- End stop and cover for the undriven end of a worm gear's tube.
- With z = 0 at the tube's end face and outward positive, the worm's thrust reaches the cap at z = -18, through a shim ring 42 to 78.5 mm across.
- Thrust: up to 283 kN outward when the drive holds its load, none when the load reverses.
- The tube is 79 mm in bore and 93 × 128 mm outside, with flat flanks and arched ends. It has four M12 threads, 28 mm deep, on a 104 mm circle, each 25° off the long direction.
- A 78 × 2 O-ring lies in a rebate of the tube, 84.2 mm across and 1.5 deep.
- The worm's end stops at z = -20 and turns.
- Grease inside, weather outside, IP65.
- Needed: 2,000 a year, removable for changing shims.

Nothing passes through this end, so the cap is a solid flange with a solid spigot. Solid metal behind the shim carries the 283 kN straight into the flange, which bends between the four screws. That bending calls for steel: 42CrMo4, sand cast with stock all over, tempered, turned, milled to its outline and drilled.

The spigot is 18 mm long, which brings its face to the shim, and 78.94 mm across, a close slide in the tube. It also forms the inner wall of the O-ring's groove. The 1.5 mm rebate squeezes the 2 mm cord by a quarter.

The flange is 28 mm thick and matches the tube's outline, so no edge stands out. M12 × 40 screws sit in counterbores 12.5 mm deep and reach 24.5 mm into the tube, twice their diameter. They must be class 12.9: at 71 kN each, class 8.8 would break.

CAD program (build123d, mm):

```python
"""Far cap."""

import math
from build123d import *

EDGE, BREAK = 1, 0.4  # half of EDGE chamfers the spigot's end; BREAK chamfers the flange's outer edge and the counterbores
BELLY_R, BELLY_DROP = 42.5, 13.5
CAP_T, CAP_HALF, CAP_R, CAP_CORNER, FLANK = 28, 46.5, 64, 5, 18
CAP_CIRCLE, CAP_SCREW_ANGLES = 104, (25, 155, 205, 335)
SPIGOT_D, SPIGOT_L = 78.94, 18
CAP_SCREW = dict(d=12, length=40, head=18, key=10, clear=13, bore=19, sink=12.5, tap=28)  # class 12.9, 125 N m: 327 kN of proof load a cap
DOWN = (Align.CENTER, Align.CENTER, Align.MAX)


def polar(r, degrees):
    return Vector(r, 0).rotate(Axis.Z, degrees)


def on_circle(d, angles, z, down=False):
    return [Pos(polar(d / 2, a)) * Pos(0, 0, z) * Rot(180 * down, 0, 0) for a in angles]


def turned(*points):
    with BuildPart() as body:
        with BuildSketch(Plane.XZ):
            Polygon(*points, align=None)
        revolve(axis=Axis.Z)
    return body.part


def tube_section(belly=False):
    """Round sides, straight flanks and arched ends; x points to the wheel."""
    side = polar(CAP_HALF, 90 - FLANK)
    corner = polar(CAP_R, 90 - FLANK - math.degrees(math.acos(CAP_HALF / CAP_R)))
    low_side, low, bottom = Vector(-side.X, side.Y), Vector(-corner.X, corner.Y), -CAP_R
    if belly:
        lean = 90 + math.degrees(math.asin((CAP_HALF - BELLY_R) / BELLY_DROP))
        low_side, low, bottom = polar(CAP_HALF, lean), polar(BELLY_R, lean) - (BELLY_DROP, 0), -BELLY_R - BELLY_DROP
    with BuildSketch() as section:
        with BuildLine():
            Line(corner, side)
            ThreePointArc(side, (0, CAP_HALF), low_side)
            Line(low_side, low)
            mirror(about=Plane.XZ)
            ThreePointArc(corner, (CAP_R, 0), (corner.X, -corner.Y))
            ThreePointArc(low, (bottom, 0), (low.X, -low.Y))
        make_face()
        fillet([v for v in section.vertices() if math.isclose(v.center().length, CAP_R)], CAP_CORNER)
    return section.face()


def screw_hole(screw, depth):
    return turned((0, 0), (screw["bore"] / 2 + BREAK, 0), (screw["bore"] / 2, -BREAK), (screw["bore"] / 2, -screw["sink"]),
                  (screw["clear"] / 2, -screw["sink"]), (screw["clear"] / 2, -depth), (0, -depth))


with BuildPart() as cap:
    extrude(tube_section(), CAP_T, dir=(0, 0, 1))
    chamfer(cap.edges().group_by(Axis.Z)[-1], BREAK)
    Cylinder(SPIGOT_D / 2, SPIGOT_L, align=DOWN)
    chamfer(cap.edges().sort_by(Axis.Z)[0], EDGE / 2)
    with Locations(on_circle(CAP_CIRCLE, CAP_SCREW_ANGLES, CAP_T)):
        add(screw_hole(CAP_SCREW, CAP_T), mode=Mode.SUBTRACT)

result = cap.part
```
